- Needed: 450 a year, three per cleanroom wafer pre-aligner. Each carries a pad under the wafer's rim, and passes with it through a fixed optical sensor.
- Datum: the rotor's axis for radii, the arm's underside for heights.
- Arm: 2.8 thick. Its end, from radius 114.3 to 121.7, is 4.3 wide and round-tipped; an M2 screw comes up through it at 118.
- Pad: 6 wide, seated at height 12.1, stem centre at radius 152.8. The stem is 2 long and egg-shaped: 3.04 across, with a 2.24 nose centred 1.8 nearer the axis. Worn pads are pushed out from below.
- Sensor: from radius 129 outward, only heights 6.6 to 19 are free. Its beam stands at radius 150.
- Lift pads pass underneath, up to height 8.2.
- Wafer underside: 13.3.
- A wiping hand may press on the pad with 20 N.

The arm runs too low to pass through the sensor, so the finger steps up from it before radius 129. Its outer bar starts at 122.5 and lies between heights 10.0 and 12.3. That clears the sensor's lower face by 3.4 mm, the lift's pads by 1.8 and the wafer by 1.0.

The bar is 6 mm wide, like the pad, and so hides only 6 / 150 rad = 2.3 degrees of rim from the beam.

A stepped piece this small is milled from solid. A 5 mm radius fills the inside of the step. The bar is weakest just beyond it, at radius 127.5: 20 N x 25.3 mm / 4.6 mm³ = 110 MPa. 7075-T6 yields at around 500. The surface is anodised.

A slot under the foot fits over the arm's end, so one screw is enough to hold the finger straight. The pad's hole has the stem's egg shape, and goes right through so that a pin can push the pad out.

The part in OpenSCAD (millimetres):

```openscad
// Rotor finger.

$fn = 96;

EDGE = 0.4;
ROTOR_TOP = 160.8;
ARM_T = 2.8;
TIP_W = 6;
TIP_R = 155.6;
ROTOR_ARM_Z = ROTOR_TOP - ARM_T;
TENON_W = 4.4;
TENON_SCREW = 3.7;
STEP_FOOT = 114.3;
STEP_TOP = 121.5;
STEP_HEEL = 122.5;
STEP_FILLET = 5;
FINGER_TOP = 170.3;
FINGER_T = 2.3;
FINGER_BEVEL = 0.8;
FINGER_SEAT_R = 147;
FINGER_SEAT_Z = 170.1;
FINGER_RAMP = 1;
FINGER_H = FINGER_TOP - ROTOR_ARM_Z;
WAFER_D = 300;
POCKET_D = WAFER_D + 0.4;
PAD_CONE_R = 2.6;
PAD_R = POCKET_D / 2 + PAD_CONE_R;
STEM_D = 3;
STEM_NOSE_D = 2.2;
STEM_NOSE = 1.8;

eps = 0.01;
under = FINGER_H - FINGER_T;
seat = FINGER_SEAT_Z - ROTOR_ARM_Z;

// The slot under the foot, which takes the arm's end
module mortise(foot, heel) {
    reach = heel - foot - TIP_W / 2;
    translate([0, 0, -eps])
        linear_extrude(ARM_T + eps)
            hull()
                for (side = [-1, 1])
                    translate([foot + side * reach, 0])
                        circle(d = TENON_W);
}

// Egg-shaped, so that a pad goes in only with its ledge toward the wafer
module stem_plan(x) {
    hull() {
        translate([x, 0]) circle(d = STEM_D);
        translate([x - STEM_NOSE, 0]) circle(d = STEM_NOSE_D);
    }
}

// The open space behind the heel and under the finger, seen from the side
module throat(grow = 0) {
    low = -FINGER_BEVEL - 1;
    hull() {
        translate([STEP_HEEL + STEP_FILLET, under - STEP_FILLET])
            circle(r = STEP_FILLET + grow);
        polygon([
            [STEP_HEEL - grow, low],
            [TIP_R + 1, low],
            [TIP_R + 1, under + grow]
        ]);
    }
}

module finger_side() {
    difference() {
        polygon([
            [STEP_FOOT, 0],
            [TIP_R, 0],
            [TIP_R, seat],
            [FINGER_SEAT_R, seat],
            [FINGER_SEAT_R - FINGER_RAMP, FINGER_H],
            [STEP_TOP, FINGER_H],
            [STEP_FOOT, ARM_T + EDGE]
        ]);
        throat();
    }
}

// Widens the throat toward one flank of the finger
module throat_bevel() {
    hull() {
        translate([0, 0, TIP_W / 2 - FINGER_BEVEL - eps])
            linear_extrude(eps) throat(-eps);
        translate([0, 0, TIP_W / 2 + eps])
            linear_extrude(eps) throat(FINGER_BEVEL + eps);
    }
}

// Carries a pad through the sensor's gap. x is the radius from the rotor's axis; z = 0 is the arm's underside.
module rotor_finger() {
    difference() {
        rotate([90, 0, 0])
            difference() {
                linear_extrude(TIP_W, center = true) finger_side();
                throat_bevel();
                mirror([0, 0, 1]) throat_bevel();
            }
        mortise(STEP_FOOT, STEP_HEEL);
        translate([STEP_FOOT + TENON_SCREW, 0, -eps])
            cylinder(d = 2, h = FINGER_H + 2 * eps);  // M2
        translate([0, 0, under - eps])
            linear_extrude(FINGER_T + 2 * eps) stem_plan(PAD_R);
    }
}

rotor_finger();
```
